Needed: the tread of a guide robot's drive wheel, for stone and tiled station floors that are sometimes wet.

It sits on an aluminium rim 146 mm in diameter and 45 mm wide. Measured from the rim's inner edge, the rim has two grooves, at 8 to 12 mm and 18 to 22 mm, each 0.8 mm deep. The axle runs 80 mm above the floor. A guard stands 8.5 mm beyond the rim's outer edge.

The wheel carries 190 N all day and 600 N for moments. It must pass about 114 N of drive or braking force, and scrubs sideways when the robot turns on the spot. It should leave no marks and need no air. Two go on each robot, 120 a year.

Constant scrubbing on hard floors calls for a solid, wear-resistant tread. I choose TPU, moulded straight onto the hub. This grips the whole rim and needs no separate fitting, and it fills the two grooves with rings that lock the tyre sideways. The rings don't keep it from slipping round the rim, and TPU doesn't stick to bare aluminium. So the rim must be blasted and coated with a bonding agent for TPU before moulding; that bond carries the 9.1 N m that 114 N makes at 80 mm.

The axle height and the rim leave 7 mm of material, which is the full thickness. I use the whole 45 mm rim width, since the load is carried without air. Both outer edges are rounded at 5 mm, so a flat 35 mm wide runs on the floor and no sharp edge scrubs in a turn.

The mould parts at the middle of the tread, so each half draws off past its own rounded edge. The hub lies in it as an insert. The grip of 114 N supposes a friction of 0.6 and has to be tested on wet tiles.

The part in FreeCAD (millimetres):

```python
"""Tyre."""

import FreeCAD as App
import Part
from FreeCAD import Vector

WHEEL_D = 160
WHEEL_W = 45
TREAD = 7
RIM_GROOVES = (8, 18)
RIM_GROOVE = (4, 0.8)


def rim_key(z):
    """A ring of tyre that lies in a groove of the rim."""
    (width, depth), rim = RIM_GROOVE, WHEEL_D - 2 * TREAD
    return ring(rim, rim - 2 * depth, width).translated(Vector(0, 0, z))


def ring(d, bore, height):
    return Part.makeCylinder(d / 2, height).cut(Part.makeCylinder(bore / 2, height))


tyre = Part.makeCylinder(WHEEL_D / 2, WHEEL_W)
tyre = tyre.makeFillet(5, [e for e in tyre.Edges if isinstance(e.Curve, Part.Circle)])
tyre = tyre.cut(Part.makeCylinder(WHEEL_D / 2 - TREAD, WHEEL_W))
for z in RIM_GROOVES:
    tyre = tyre.fuse(rim_key(z)).removeSplitter()

result = tyre
Part.show(result)
```
